- Main spring of a prosthetic foot, from leg coupling to toes.
- Datum: shell floor under the coupling's axis; x to the little toe, y rearward, z up (mm).
- Coupling: forward-facing flat centred at y 15, z 86, leaning back 8°. M12 bolt 2 above centre; 4 mm dowels at x ±10.5, 5 below, 4 deep.
- Clamp plate behind: 36 × 33, from 17 below centre; dowels at x ±10.5, 9 above, 4 deep. Clamp 48 kN.
- Two toes, 7 apart, resting at z 6 from y −112 to −155 and glued only ahead of y −133. Caps allow 5.5 thickness there, falling 2.5° forward. Dowels at x ±19, y −128. From y −113 to −123 a wound aramid tape binds each toe to the lower spring and keeps the heel's leverage, 2.5 kN on the two, off the glue; it needs outer edges rounded by 2.
- Lower spring's arch: z 17 at y −42.
- Leg receiver above: stay under z 104.3.
- Push-off 1,956 N at y −134; side slopes of 12°; sea water.
- 2,000 a year; one large tool for left and right feet; no autoclave.

The seat faces forward and the toes lie flat, so the spring is an open J. It leaves a two-part mould along a pull 40° off upright. It is glass-epoxy laminate, cured in that heated mould. The blank is symmetrical, and routing makes it left or right.

Push-off puts 1,956 × 0.149 = 290 N m on the seat. The shank is 20 mm thick to keep shear between its plies down. At y −50 the keel is about 9.6 mm thick, which gives about 230 MPa against 350 in fatigue. The caps set the toes at 5.5 mm.

A 3 mm slot runs from the toes to y −10, so that the halves bend separately on a slope. The underside passes 0.3 mm over the lower spring's arch. The shank has one through hole, 13 mm across. Its dowel holes are blind, 4.2 mm deep, and miss the middle plies. The top is level at z 104, under the receiver.

The model, in CadQuery:

```python
"""Keel."""

from math import cos, radians, sin, tan
import cadquery as cq

SLOT = 3
DRAFT = 1  # the flanks leave a matched mould; such springs are usually routed square from a panel
KEEL_EDGE = 2.5
KEEL_UNDER_R = 10
KEEL_TIP_HEM = 9  # how far off the lower face the round of its edges ends, at the toes' tips
SHANK_HEM, TOP_HEM = 1, 3  # the same at the shank's foot and top, where the round leaves a flat for the clamp plate
TRIM = 1  # moulded stock ahead of the toes
DOWEL_HOLE = 4.1
DOWEL_LEAD = 0.4
DOWEL_BLIND = 4.2  # the holes in the shank stay clear of its middle plies
MOUTH_Y, BOND_Z = -112, 5.5
BOND = 0.5
KEEL_TOE, KEEL_WEDGE = 5.5, 2.5  # thickness at the mouth, and taper toward the tip
SOLE_TOE, SOLE_WEDGE = 4, 3
TOE_DOWEL_X, TOE_DOWEL_Y = 19, -16
WRAP_FROM = -11
WRAP_TO = -1
WRAP_HALF = 31
WRAP_R = 2
PILOT_R, RUN_OUT_STEP = 0.5, 0.05  # the cutter that rounds the wraps' seats leaves a run-out at each end
TOE_GAP, TOE_HALF, TOE_ROOT = 7, 31.5, 3  # the trimmed outline starts TOE_ROOT behind the mouth
GAP_DRAFT = 0.6  # lets the caps leave their moulds
FLARE_FROM, FLARE_TO, FLARE_R = 7, 19, 12
LITTLE_L, LITTLE_TIP, LITTLE_SWEEP, LITTLE_R, INNER_R = 43, 12, 58, 8, 1  # the lateral toe
BIG_L, BIG_OUT, BIG_IN, BIG_SWEEP, BIG_R = 42, -26, -17, 600, 3  # the medial toe
NOTCH_X, NOTCH_Y, NOTCH_R, SHOULDER_R = -16, -22.5, 10, 1.5  # room for a sandal's thong
SEAT_Y, SEAT_Z, SEAT_LEAN = 15, 86, 8  # middle of the adapter's seat
SHANK = 20  # built up at the back, so that its plies shear with 25 MPa at the heaviest wearer's push-off
SHANK_TOP_Z, SHANK_R = 104, 12  # the level top clears a receiver of 46 that leans 7 degrees back
SEAT_FRONT, SEAT_BACK = -19, -17  # where the flat faces of the shank run into the bend
KEEL_TOP = [(-95, 13.8), (-75, 18.7), (-50, 25.5), (-27, 33), (-9, 41.6), (3, 50.5), (9.7, 59)]
KEEL_UNDER = [(-95, 7), (-80, 9.6), (-62, 13.3), (-42, 17.3), (-26, 21.4), (-4, 30.2), (14.5, 42.3), (27, 54)]
KEEL_HEM = [(-112, -2), (-78.5, 2), (-40.5, 10.5), (-1.5, 25.5), (16, 41), (27.5, 53.5)]
KEEL_WIDTH = [(-165, 8, 61), (-135, 10, 61.5), (-110, 11, 61), (-90, 14, 58), (-70, 19, 52.5), (-45, 26, 49), (-9, 42, 47.5), (13, 70, 47.5), (27, 128, 46.3)]
KEEL_PULL = 40  # the mould opens this far off upright
KEEL_SLOT_END = -10
BOLT_UP = 2
BOLT_HOLE = 13
BOLT_LEAD = 0.5
SEAT_DOWEL_X, SEAT_DOWEL_OFF = 10.5, 7  # the adapter's dowels stand so far below the bolt, the plate's so far above it


def way(degrees):
    """A direction in the side view, rising from +y."""
    return cos(radians(degrees)), sin(radians(degrees))


def across(y, z, degrees):
    """A plane across the foot through (y, z), whose own y rises by this angle."""
    return cq.Plane((0, y, z), (1, 0, 0), (0, -sin(radians(degrees)), cos(radians(degrees))))


def side(plane, along, above=0):
    """A point given on such a plane, as it lies in the side view."""
    point = plane.toWorldCoords((0, along, above))
    return point.y, point.z


def round_corners(outline, corners):
    for corner, radius in corners:
        nearest = min(outline.Vertices(), key=lambda vertex: (vertex.Center() - cq.Vector(*corner)).Length)
        outline = outline.fillet2D(radius, [nearest])
    return outline


def slab(outline, half):
    """An outline in the XY plane, drawn out this far to both sides."""
    return cq.Workplane().add(outline).toPending().extrude(2 * half).translate((0, 0, -half))


TOE = across(MOUTH_Y, BOND_Z, 0)
SEAT = across(SEAT_Y, SEAT_Z, 90 - SEAT_LEAN)
NAPE = cq.Plane(SEAT.toWorldCoords((0, 0, -SHANK)), (-1, 0, 0), SEAT.zDir * -1)  # the back of the shank, facing backward
BOLT = (0, BOLT_UP)
SEAT_DOWELS, PLATE_DOWELS = ([(x, BOLT_UP + off) for x in (-SEAT_DOWEL_X, SEAT_DOWEL_X)] for off in (-SEAT_DOWEL_OFF, SEAT_DOWEL_OFF))
TOE_DOWELS = [(-TOE_DOWEL_X, TOE_DOWEL_Y), (TOE_DOWEL_X, TOE_DOWEL_Y)]
BLANK_TIP = -LITTLE_L - TRIM


def toe_top(y):
    return BOND + KEEL_TOE + y * tan(radians(KEEL_WEDGE))


def toe_under(y):
    return -SOLE_TOE - y * tan(radians(SOLE_WEDGE))


def shank_top(behind):
    """Where a face of the shank, so far behind the seat, ends in the side view."""
    y, z = side(SEAT, 0, -behind)
    return y + (SHANK_TOP_Z - z) * tan(radians(SEAT_LEAN)), SHANK_TOP_Z


def keel_side():
    """The side view between the keel's upper face and the hem, where the round of its lower edges ends."""
    foot, head = side(SEAT, SEAT_BACK, -SHANK - SHANK_HEM), shank_top(SHANK + TOP_HEM)
    down = (cq.Vector(*foot) - cq.Vector(*head)).normalized()
    return (
        cq.Workplane("YZ", origin=(-2 * TOE_HALF, 0, 0))
        .moveTo(*side(TOE, BLANK_TIP, toe_top(BLANK_TIP)))
        .lineTo(*side(TOE, 0, toe_top(0)))
        .spline(
            [*KEEL_TOP, side(SEAT, SEAT_FRONT)],
            tangents=(way(KEEL_WEDGE), way(90 - SEAT_LEAN)),
            scale=False,
            includeCurrent=True,
        )
        .lineTo(*shank_top(0))
        .lineTo(*head)
        .lineTo(*foot)
        .spline(
            [*reversed(KEEL_HEM), side(TOE, BLANK_TIP, BOND - KEEL_TIP_HEM)],
            tangents=(down, way(180)),
            scale=False,
            includeCurrent=True,
        )
        .close()
        .extrude(4 * TOE_HALF)
    )


def keel_below():
    """All that lies below and behind the keel's lower face."""
    return (
        cq.Workplane("YZ", origin=(-2 * TOE_HALF, 0, 0))
        .moveTo(*side(TOE, 2 * BLANK_TIP, BOND))
        .lineTo(*side(TOE, 0, BOND))
        .spline(
            [*KEEL_UNDER, side(SEAT, SEAT_BACK, -SHANK)],
            tangents=(way(0), way(90 - SEAT_LEAN)),
            scale=False,
            includeCurrent=True,
        )
        .lineTo(*side(SEAT, 2 * SHANK, -SHANK))
        .lineTo(SHANK_TOP_Z, SHANK_TOP_Z)
        .lineTo(SHANK_TOP_Z, -SEAT_Z)
        .lineTo(MOUTH_Y + 2 * BLANK_TIP, -SEAT_Z)
        .close()
        .extrude(4 * TOE_HALF)
    )


def flanks(rows, parting):
    """The room between a spring's two flanks, drafted along the mould's pull, from rows of (y, z, width)."""
    spots = [parting.toLocalCoords(cq.Vector(width / 2, y, z)) for y, z, width in rows]
    sections = []
    for level in (min(p.z for p in spots) - 20, max(p.z for p in spots) + 20):
        edge = [(p.x - (level - p.z) * tan(radians(DRAFT)), p.y) for p in spots]
        sections.append(
            cq.Workplane(parting)
            .workplane(offset=level)
            .spline(edge, parameters=[y for _, y in edge])
            .lineTo(-edge[-1][0], edge[-1][1])
            .spline([(-x, y) for x, y in reversed(edge)], parameters=[-y for _, y in reversed(edge)])
            .close()
            .val()
        )
    return cq.Workplane(obj=cq.Solid.makeLoft(sections, True))


def rim_edges(part, facing):
    """The edges round one broad side of a spring, but for the end at the toes."""
    broad = [face for face in part.faces().vals() if face.BoundingBox().xlen > 40 and face.Area() > 800 and face.normalAt().dot(facing) > 0]
    edges = [edge for face in broad for edge in face.Edges()]
    return [edge for edge in edges if sum(edge.isSame(other) for other in edges) == 1 and edge.Center().y > MOUTH_Y - LITTLE_L]


def keel_blank():
    """A leaf spring as it leaves the mould, with square toes and no slots."""
    parting = across(0, 0, KEEL_PULL)
    blank = keel_side().intersect(flanks(KEEL_WIDTH, parting))
    blank = blank.faces(">Z").edges("<X or >X").fillet(SHANK_R)
    blank = blank.newObject(rim_edges(blank, parting.zDir * -1)).fillet(KEEL_UNDER_R)
    blank = blank.newObject(rim_edges(blank, parting.zDir)).fillet(KEEL_EDGE)
    return blank.cut(keel_below())


def toe_plan(hand):
    """One toe from above: hand 1 is the lateral toe, -1 the medial one with the sandal notch."""
    def inner(y):
        return hand * (TOE_GAP / 2 + (TOE_ROOT - y) * tan(radians(GAP_DRAFT))), y

    root = (hand * TOE_HALF, TOE_ROOT)
    plan = cq.Workplane().moveTo(*inner(TOE_ROOT))
    if hand > 0:
        corners = [((LITTLE_TIP, -LITTLE_L), LITTLE_R), (inner(-LITTLE_L), INNER_R)]
        plan = plan.lineTo(*inner(-LITTLE_L)).lineTo(LITTLE_TIP, -LITTLE_L).radiusArc(root, -LITTLE_SWEEP)
    else:
        corners = [((BIG_OUT, -BIG_L), BIG_R), ((BIG_IN, -BIG_L), BIG_R), ((NOTCH_X, NOTCH_Y), NOTCH_R), (inner(NOTCH_Y), SHOULDER_R)]
        plan = plan.lineTo(*root).radiusArc((BIG_OUT, -BIG_L), -BIG_SWEEP)
        for corner, _ in corners[1:]:
            plan = plan.lineTo(*corner)
    return round_corners(plan.close().val(), corners)


def slot_plan(length):
    """The slot, with its wide mouth just behind the caps."""
    plan = (
        cq.Workplane()
        .moveTo(TOE_GAP / 2, 0)
        .lineTo(TOE_GAP / 2, FLARE_FROM)
        .lineTo(SLOT / 2, FLARE_TO)
        .lineTo(SLOT / 2, length - SLOT / 2)
        .threePointArc((0, length), (-SLOT / 2, length - SLOT / 2))
        .lineTo(-SLOT / 2, FLARE_TO)
        .lineTo(-TOE_GAP / 2, FLARE_FROM)
        .lineTo(-TOE_GAP / 2, 0)
        .close()
        .val()
    )
    bends = [(TOE_GAP / 2, FLARE_FROM), (SLOT / 2, FLARE_TO)]
    return round_corners(plan, [((hand * x, y), FLARE_R) for x, y in bends for hand in (1, -1)])


def toe_waste(slot_end):
    """What the router takes off a blank: all round the two toes, the slot between them, and their dowel holes."""
    dowels = cq.Workplane(origin=(0, 0, -SEAT_Z)).pushPoints(TOE_DOWELS).circle(DOWEL_HOLE / 2).extrude(2 * SEAT_Z)
    return (
        cq.Workplane(origin=(0, TOE_ROOT - LITTLE_L, -SEAT_Z))
        .rect(3 * TOE_HALF, 2 * LITTLE_L)
        .extrude(2 * SEAT_Z)
        .cut(slab(toe_plan(1), SEAT_Z))
        .cut(slab(toe_plan(-1), SEAT_Z))
        .union(slab(slot_plan(slot_end - MOUTH_Y), SEAT_Z))
        .union(dowels)
        .translate(TOE.origin)
    )


def toe_side(half, on_faces=0):
    """The wrapped length of the bonded toes, from their side view, grown on their two faces."""
    return (
        cq.Workplane("YZ", origin=(-half, 0, 0))
        .moveTo(WRAP_FROM, toe_under(WRAP_FROM) - on_faces)
        .lineTo(WRAP_TO, toe_under(WRAP_TO) - on_faces)
        .lineTo(WRAP_TO, toe_top(WRAP_TO) + on_faces)
        .lineTo(WRAP_FROM, toe_top(WRAP_FROM) + on_faces)
        .close()
        .extrude(2 * half)
    )


def toe_band(hand):
    """A length of one toe with the rounded edges that the wrap runs over."""
    body = slab(toe_plan(hand), 2 * SOLE_TOE).intersect(toe_side(WRAP_HALF))
    return body.faces("<Z or >Z").edges("not |X").fillet(WRAP_R)


def wrap_seats():
    """What the router rounds off the toes' outer edges, under the wraps."""
    return toe_side(2 * TOE_HALF, WRAP_R).cut(toe_band(1)).cut(toe_band(-1)).translate(TOE.origin)


def seat_plan(hand, grown):
    """The length of one toe that its wrap runs round, from above, grown at its sides."""
    length = cq.Workplane(origin=(0, (WRAP_FROM + WRAP_TO) / 2, 0)).box(2 * (WRAP_HALF + grown), WRAP_TO - WRAP_FROM, 4)
    return slab(toe_plan(hand).offset2D(grown)[0], 1).intersect(length)


def run_outs():
    """What the rounding cutter takes beyond both ends of the seats, on the upper face of the toes."""
    rim, low = PILOT_R + WRAP_R, RUN_OUT_STEP - WRAP_R
    cutter = (
        cq.Workplane("XZ")
        .moveTo(0, low)
        .lineTo(PILOT_R, low)
        .threePointArc((rim - WRAP_R * cos(radians(45)), low + WRAP_R * sin(radians(45))), (rim, RUN_OUT_STEP))
        .lineTo(rim, low + 2 * WRAP_R)
        .lineTo(0, low + 2 * WRAP_R)
        .close()
        .revolve(360, (0, 0), (0, 1))
    )
    stops = [corner for hand in (1, -1) for corner in seat_plan(hand, PILOT_R + RUN_OUT_STEP).faces("<Z").edges("|X").vertices().vals()]
    return [cutter.translate((stop.X, MOUTH_Y + stop.Y, BOND_Z + toe_top(stop.Y))) for stop in stops]


keel = keel_blank().cut(toe_waste(KEEL_SLOT_END))
for seat_end in run_outs():
    keel = keel.cut(seat_end)
keel = keel.cut(wrap_seats())

# blind dowel holes with their lead-ins, and the bolt's hole
socket = (DOWEL_HOLE, DOWEL_HOLE + 2 * DOWEL_LEAD, 90, DOWEL_BLIND)
keel = keel.copyWorkplane(cq.Workplane(SEAT)).pushPoints(SEAT_DOWELS).cskHole(*socket)
keel = keel.copyWorkplane(cq.Workplane(NAPE)).pushPoints(PLATE_DOWELS).cskHole(*socket)
keel = keel.copyWorkplane(cq.Workplane(NAPE)).pushPoints([BOLT]).cskHole(BOLT_HOLE, BOLT_HOLE + 2 * BOLT_LEAD, 90, 2 * SHANK)

result = keel
```
